Each shoulder of a robot arm has an oil-filled reducer in a round opening. One part must close that opening and carry the drive motor. The same part serves the left and the right shoulder; 80 a year.

Datum: the shoulder axis and the joint face on the iron housing, outward positive.

- Housing: 400 mm bore for centring, 12 mm deep; sixteen M10 threads on a 440 mm circle; an O-ring of 411 mm bore lies in its face.
- Reducer: its end is at −11 mm.
- Motor: mounting face at +36 mm, pilot 130 mm, four M10 on a 230 mm circle, 27 kg, 235 mm long. Its gear, 50 mm across, passes through on the axis.
- The motor joint needs an O-ring of 152 mm bore.
- Oil is filled at the top and drained at the bottom through M18 × 1.5 plugs.
- Hosed with water and grit; sealed to IP67.

The load is small: the motor's weight makes about 27 × 9.81 × 0.12 = 32 Nm. Stiffness and tightness matter more, so this is a sand casting in aluminium A356, milled on both sides.

A spigot 5 mm high centres it in the 400 mm bore. The motor's pilot is bored through on the same axis, so the gear meets the reducer true. Under the motor the wall is 24 mm thick. The M10 holes are drilled 20 mm deep with a flat bottom and end 4 mm short of the oil, so they cannot leak. An ordinary drill's point would go 2.6 mm deeper and leave only 1.4 mm of cast wall, so a flat-bottomed drill must finish them. The groove for the motor's O-ring is cut in the cover's face.

Toward the rim the cover drops away, and hollows between the screw bosses save metal. The screw heads sit on spot faces at 12 mm. Three plug bosses stand on the outside: one at the top, one near the bottom and one at the side. They serve both shoulders, because the cover is fitted the same way up on each. Their faces stay as cast, too rough for a sealing ring, so the plugs go in with sealing compound on the thread, fresh each time.

The model, in build123d:

```python
"""Shoulder cover."""

import math
from typing import NamedTuple
from build123d import *

STOCK = 4
CLOSE = 0.03
LEAD_IN = 0.8
DOWEL_PLAY, DOWEL_RUN = 0.02, 1               # a dowel in a slot: across it, and each way along it
PITCH = {3: 0.5, 4: 0.7, 5: 0.8, 6: 1, 8: 1.25, 10: 1.5, 12: 1.75, 14: 1.5, 16: 2, 18: 1.5, 20: 2.5, 24: 3, 32: 1.5, 36: 2, 50: 1.5, 110: 2, 120: 2}
CLEAR = {3: 3.4, 4: 4.5, 6: 6.6, 8: 9, 10: 11, 12: 13.5, 16: 17.5, 20: 22, 24: 26, 32: 32.5}


class Bore(NamedTuple):
    """A round cut from one side, between two levels: a seat, a spot face or, round an island, a spigot or groove."""
    side: str
    d: float
    top: float
    floor: float
    at: tuple = (0, 0)
    cored: float = 0
    fit: bool = False
    island: float = 0


def groove(side, bore, level, at=(0, 0)):
    """The seat of an O-ring of 2.62 in a face: 3.5 wide and 2 deep."""
    return Bore(side, bore + 7, level, level - int(side[0] + "2"), at, island=bore)


class Holes(NamedTuple):
    """Drilled holes from one side. how: "drill", "tap" or "ream"; jig: made on the drill press; frame: whose side it is, for slanted holes."""
    side: str
    points: list
    d: float
    top: float
    depth: float
    how: str = "drill"
    jig: bool = False
    frame: Location = Location()


class DowelSlot(NamedTuple):
    """A short blind slot that points toward the other dowel of its pair."""
    side: str
    at: tuple
    toward: tuple
    d: float
    top: float
    depth: float

    @property
    def width(self):
        return self.d + DOWEL_PLAY

    @property
    def ends(self):
        return circle_of(2, 2 * DOWEL_RUN, math.degrees(math.atan2(self.toward[1] - self.at[1], self.toward[0] - self.at[0])), self.at)


class Flat(NamedTuple):
    """A joint face, milled all over between two corners."""
    side: str
    level: float
    low: tuple
    high: tuple


class Stub(NamedTuple):
    """A motor's shaft end, with its key (DIN 6885: width, height, length) and its centre thread (DIN 332: size, depth)."""
    d: float
    length: float
    key_size: tuple
    screw: int
    depth: float

    @property
    def end(self):
        return -MOTOR_PILOT - self.length

    @property
    def key(self):
        return (*self.key_size, self.d / 2, self.end + self.length / 2)

    @property
    def screw_seat(self):
        return self.end - 2 * self.screw


class Motor(NamedTuple):
    name: str
    label: str
    side: float
    corner: float
    length: float
    flange: float
    pilot: float
    circle: float
    screw: int
    shaft: float
    grams: int
    stub: Stub = None


def circle_of(count, d, start=0.0, at=(0, 0), angles=()):
    """Points on a bolt circle, evenly spaced or at the given angles."""
    turns = map(math.radians, angles or [start + 360 * k / count for k in range(count)])
    return [(at[0] + d / 2 * math.cos(a), at[1] + d / 2 * math.sin(a)) for a in turns]


def polar(r, angle, at=(0, 0)):
    return circle_of(1, 2 * r, angle, at)[0]


def oblong(u0, v0, u1, v1, r=0):
    return [(u0, v0, r), (u1, v0, r), (u1, v1, r), (u0, v1, r)]


def sized(points, d):
    return [(u, v, d) for u, v in points]


MAIN_MOTOR = Motor("Main motor", "AC servomotor 400 V 6 kW, 28.6 Nm, to 4500 rpm, with 24 V brake and resolver", 190, 42, 235, 16, 130, 230, 10, 40, 27000, Stub(32, 40, (10, 8, 32), 12, 28))
MOTOR_PILOT = 4
COVER_SCREWS, COVER_SPIGOT, COVER_H, COVER_SEAT = circle_of(16, 440, 11.25), 400, 36, 12
MOTOR_RING = 152
OIL_PLUGS = circle_of(3, 350, angles=(90, 160, 275))
COVER_SECTION = [(60, 12), (150, 12, 10), (186, 2, 3), (187, -9), (203.5, -9), (204, -STOCK), (234, -STOCK), (233, 20, 5), (195, 24, 30), (140, 32, 10), (134, COVER_H + STOCK), (60, COVER_H + STOCK)]
PLUG_SEAT = 32
PLUG_THREADS = Holes("+Z", OIL_PLUGS, 18, PLUG_SEAT, 36, "tap", True)
COVER_CUTS = [
    Bore("-Z", 420, -9, -5, cored=360), Bore("-Z", 480, -5, 0, island=COVER_SPIGOT - CLOSE, fit=True),
    Bore("+Z", 290, COVER_H + STOCK, COVER_H, cored=116), Bore("+Z", MAIN_MOTOR.pilot, COVER_H, 11, cored=116, fit=True),
    groove("+Z", MOTOR_RING, COVER_H),
    *(Bore("+Z", 18, 25, COVER_SEAT, p) for p in COVER_SCREWS), Holes("+Z", COVER_SCREWS, CLEAR[10], COVER_SEAT, 13),
    Holes("+Z", circle_of(4, MAIN_MOTOR.circle, 45), 10, COVER_H, 17, "tap"), PLUG_THREADS]
WAYS = {"+X": (1, 0, 0), "-X": (-1, 0, 0), "+Y": (0, 1, 0), "-Y": (0, -1, 0), "+Z": (0, 0, 1), "-Z": (0, 0, -1)}


def spot(side, at, level):
    """The place on a side of a piece, with z pointing out of it. at: the two other coordinates, in the order x, y, z."""
    point = list(at)
    point.insert("XYZ".index(side[1]), level)
    return Plane(point, x_dir=(0, 1, 0) if side[1] == "X" else (1, 0, 0), z_dir=WAYS[side]).location


def outline(corners):
    """A face through corners (u, v) or (u, v, radius)."""
    points, runs = [Vector(c[0], c[1]) for c in corners], []
    for k, (p, corner) in enumerate(zip(points, corners)):
        r = corner[2] if len(corner) > 2 else 0
        back, ahead = (points[k - 1] - p).normalized(), (points[(k + 1) % len(points)] - p).normalized()
        half = math.radians(back.get_angle(ahead)) / 2
        runs.append([p + back * (r / math.tan(half)), p + (back + ahead).normalized() * (r / math.sin(half) - r), p + ahead * (r / math.tan(half))] if r else [p])
    return closed(runs)


def belt(circles):
    """A face round circles (u, v, radius), taken anticlockwise; a negative radius is a hollow bend."""
    ways = [math.atan2(b[1] - a[1], b[0] - a[0]) - math.acos((a[2] - b[2]) / math.dist(a[:2], b[:2])) for a, b in zip(circles, circles[1:] + circles[:1])]
    runs = []
    for k, (u, v, r) in enumerate(circles):
        sweep = (ways[k] - ways[k - 1]) % math.tau - (math.tau if r < 0 else 0)
        runs.append([Vector(*polar(r, math.degrees(ways[k - 1] + sweep * f), (u, v))) for f in ((0, 0.5, 1) if r else (0,))])
    return closed(runs)


def closed(runs):
    """The face inside arcs (three points) and corners (one), joined by lines."""
    edges = []
    for run, following in zip(runs, runs[1:] + runs[:1]):
        if len(run) == 3:
            edges.append(Edge.make_three_point_arc(*run))
        if (following[0] - run[-1]).length > 1e-4:
            edges.append(Edge.make_line(run[-1], following[0]))
    face = Face(Wire(edges))
    return face if face.normal_at().Z > 0 else -face


def prism(face, axis, start, end, edge=0, draft=0):
    """A face drawn out along an axis, with draft toward its end and a rounded edge there."""
    with BuildPart() as part:
        extrude(face, abs(end - start), dir=(0, 0, 1), taper=draft)
        if edge:
            fillet(part.faces().sort_by(Axis.Z)[-1].edges(), edge)
    plane = {"X": Plane.YZ.offset(start), "Y": Plane.XZ.offset(-start), "Z": Plane.XY.offset(start)}[axis]
    return plane * (part.part if (end > start) == (axis != "Y") else part.part.mirror(Plane.XY))


def boss(axis, at, d, start, end, draft=0):
    """A round boss or core along an axis."""
    height = abs(end - start)
    solid = Solid.make_cone(d / 2, d / 2 - height * math.tan(math.radians(draft)), height) if draft else Solid.make_cylinder(d / 2, height)
    return spot(("+" if end > start else "-") + axis, at, start) * solid


def spun(corners):
    """The solid that a section (r, z, radius) sweeps about z."""
    return Solid.revolve(Plane.XZ * outline(corners), 360, Axis.Z)


def tap_drill(d):
    return round(d - PITCH[d] + 0.01 * (1 if d == 8 else -1), 1)


def drilled_depth(holes):
    return holes.depth + (2 * PITCH[holes.d] if holes.how == "tap" else 0)


def mouths(holes):
    return [holes.frame * spot(holes.side, p, holes.top) for p in holes.points]


def cutters(cut):
    """The solids that a Bore, Holes, DowelSlot or Flat takes away."""
    if isinstance(cut, DowelSlot):
        out = int(cut.side[0] + "1")
        return [prism(belt(sized(cut.ends, cut.width / 2)), cut.side[1], cut.top + out * 0.5, cut.top - out * cut.depth)]
    if isinstance(cut, Flat):
        return [prism(outline(oblong(*cut.low, *cut.high)), cut.side[1], cut.level, cut.level + int(cut.side[0] + "1") * (STOCK + 1))]
    if isinstance(cut, Holes):
        r, core = cut.d / 2, tap_drill(cut.d) / 2 if cut.how == "tap" else 0
        tip = [(core, -cut.depth), (core, -drilled_depth(cut))] if core else []
        tool = spun([(0, 0.5), (r, 0.5), (r, -cut.depth), *tip, (0, -drilled_depth(cut))])
        return [mouth * tool for mouth in mouths(cut)]
    r, inner, depth = cut.d / 2, cut.island / 2, abs(cut.top - cut.floor)
    wall = [(r, -LEAD_IN), (r + LEAD_IN + 0.2, 0.2)] if cut.fit and not inner else [(r, 0.2)]
    island = [(inner - LEAD_IN - 0.2, 0.2), (inner, -LEAD_IN)] if cut.fit and inner else [(inner, 0.2)]
    return [spot(cut.side, cut.at, cut.top) * spun([(inner, -depth), (r, -depth), *wall, *island])]


def machine(*cuts):
    """Takes the machined features out of the piece that is being built."""
    if cuts:
        add([solid for cut in cuts for solid in cutters(cut)], mode=Mode.SUBTRACT)


def shoulder_cover_casting():
    with BuildPart() as part:
        revolve(Plane.XZ * outline([(59, 12), *COVER_SECTION[1:]]), Axis.Z)
        add([boss("Z", p, 42, 16, PLUG_SEAT, 5) for p in OIL_PLUGS])
        hollow = prism(outline([(206, -27, 10), (250, -36, 10), (250, 36, 10), (206, 27, 10)]), "Z", 28, COVER_SEAT, 3, 5)      # between two screws' bosses
        add([Rot(0, 0, 360 * k / len(COVER_SCREWS)) * hollow for k in range(len(COVER_SCREWS))], mode=Mode.SUBTRACT)
    return part.part


casting = shoulder_cover_casting()
cuts = COVER_CUTS

with BuildPart() as part:
    add(casting)
    machine(*cuts)

result = part.part
```
